A vehicle charges through copper contacts under its floor. This part brings the current, 40 A, from the back of a contact up to a cable. Heights count from the back of the copper.

- An M6 screw comes up through the copper and through this part, and takes a nut and a ring terminal on top.
- The copper lies on a plastic block, 10 mm thick, with a 12.5 mm hole at each screw.
- The steel floor plate above the block ends at height 15. Round each contact's two screws, which stand 52 mm apart, it has a window of 86 x 42 mm, the long way along their line. The upper seat must not lie below the plate's top, nor above 18.
- The upper seat must carry a flange nut 14.2 mm across.
- Plastic creeps, so none of it may lie in the clamped stack.
- Each vehicle has four, two to a contact, and one of each two takes the charging cable: 480 a year.

The post is a brass sleeve round the screw, so copper, post, nuts and terminal clamp metal to metal. C360 conducts well enough: the 12 mm shank with its 6.6 mm bore has 79 mm² of section, or 0.5 A/mm² at 40 A. It also cuts cleanly, which suits a small piece that is turned, drilled and parted off from bar, then faced to length.

The shank is 10.3 mm long in a 10 mm block. Its foot therefore always seats on the copper, while the head stays 0.3 mm off the plastic.

The head is 16 mm across, to seat the flange nut, and stays 9 mm clear of the window's edge. It ends at 15 mm, level with the floor plate's top. That is the seat's lower limit, so the post is faced to 15 mm +0.2/0. The shank has 0.5 mm of play in the block's hole and the bore 0.6 mm on the screw, so the post may sit up to 0.3 mm off the screw's axis. The head's flat, 15.4 mm across inside its chamfer, still carries the whole flange nut. Small chamfers keep burrs out of both contact faces.

The model, in build123d:

```python
"""Contact post."""

from build123d import *

FREE = {3: 3.4, 4: 4.5, 5: 5.5, 6: 6.6, 8: 9, 10: 11}  # ISO 273 clearance holes


def chamfered(profile):
    """The points (radius, z) of a turned profile, which is given as (diameter, z) or (diameter, z, chamfer)."""
    points, out = [Vector(p[0] / 2, p[1]) for p in profile], []
    for k, (given, p) in enumerate(zip(profile, points)):
        neighbours = points[k - 1], points[(k + 1) % len(points)]
        out += [p + (q - p).normalized() * given[2] for q in neighbours] if len(given) > 2 else [p]
    return [(p.X, p.Y) for p in out]


def turn(profile):
    """Part feature: a profile revolved about z."""
    with BuildSketch(Plane.XZ) as section:
        with BuildLine():
            Polyline(*chamfered(profile), close=True)
        make_face()
    revolve(section.sketch, axis=Axis.Z)


CONTACT_BLOCK = (200, 86, 10)
POST_D = 12
POST_HEAD = 16
POST_L = 15
POST_SHANK = CONTACT_BLOCK[2] + 0.3  # the block is faced to thickness, and the post's foot always seats on the copper first
CONTACT_POST = [(FREE[6], 0, 0.3), (POST_D, 0, 0.3), (POST_D, POST_SHANK), (POST_HEAD, POST_SHANK, 0.3), (POST_HEAD, POST_L, 0.3), (FREE[6], POST_L, 0.3)]

with BuildPart() as post_:
    turn(CONTACT_POST)

result = post_.part
```
